Two vessels of a dissolution tester hold spare medium and aren't stirred, yet their spindles turn with the others at up to 300 rpm. This part fills such a spindle's chuck and closes the hole in the lid below it, so that little vapour escapes. Measured down from the chuck's mouth, the lid's bush lies from 12 to 40 mm and has a 12 mm bore. The bush can be undone by hand and drawn off downward when the head is raised; the lid's underside is at 27 mm. The chuck has a 10 mm reamed socket 22 mm deep, with an M6 thread 11 mm deep beyond its floor, and can be set 5 mm higher or lower. The part must go in and out by hand, and must never touch the bush. It lives in warm vapour of dilute acids. The yearly need is 300.

Acid vapour calls for stainless 316, ground to 9.96 mm, threaded and passivated. That diameter slides into the 10 mm socket by hand. In the 12 mm bush it leaves a gap of 1 mm all round: small enough to hold back most vapour, and wide enough to turn without touching.

The length up to the shoulder is 64 mm. With 22 mm in the socket, 42 mm hangs below the chuck's mouth and passes right through the bush. If the chuck is set 5 mm higher, the end is still inside the bush, so the hole stays closed.

An M6 stud 9 mm long holds it. A 4.6 mm relief at its root lets the shoulder seat on the socket's floor, and a 0.8 mm chamfer on the shoulder leads the shaft into the bore.

With the bush in place, only 2 mm of the shaft shows below it and 12 mm between it and the chuck: too little for fingers to turn. So the bush comes off before the shaft goes in or out, and goes back over it afterwards. Without the bush, 42 - 27 = 15 mm stands below the lid to hold, or 10 mm if the chuck is set 5 mm higher.

The model, in OpenSCAD:

```openscad
// Blank shaft. Closes the lid's bush over a vessel that isn't stirred.
// z runs up from the shaft's lower end; the chuck's mouth is at z = 42.

$fn = 96;

SHAFT_D = 9.96;
STUD_D = 6;
STUD_LENGTH = 9;
STUD_RELIEF = [4.6, 2];  // diameter, length
SHAFT_LEAD = 0.8;
STUD_LEAD = 0.6;
BLANK_LENGTH = 64;

// length: up to the shoulder.
module studded_shaft(length) {
    neck = STUD_RELIEF[0];
    relief = STUD_RELIEF[1];
    top = length + STUD_LENGTH;

    rotate_extrude()
        polygon([
            [0, 0],
            [SHAFT_D / 2, 0],
            [SHAFT_D / 2, length - SHAFT_LEAD],
            [SHAFT_D / 2 - SHAFT_LEAD, length],
            [neck / 2, length],
            [neck / 2, length + relief],
            [STUD_D / 2, length + relief],
            [STUD_D / 2, top - STUD_LEAD],
            [STUD_D / 2 - STUD_LEAD, top],
            [0, top]
        ]);
}

studded_shaft(BLANK_LENGTH);
```
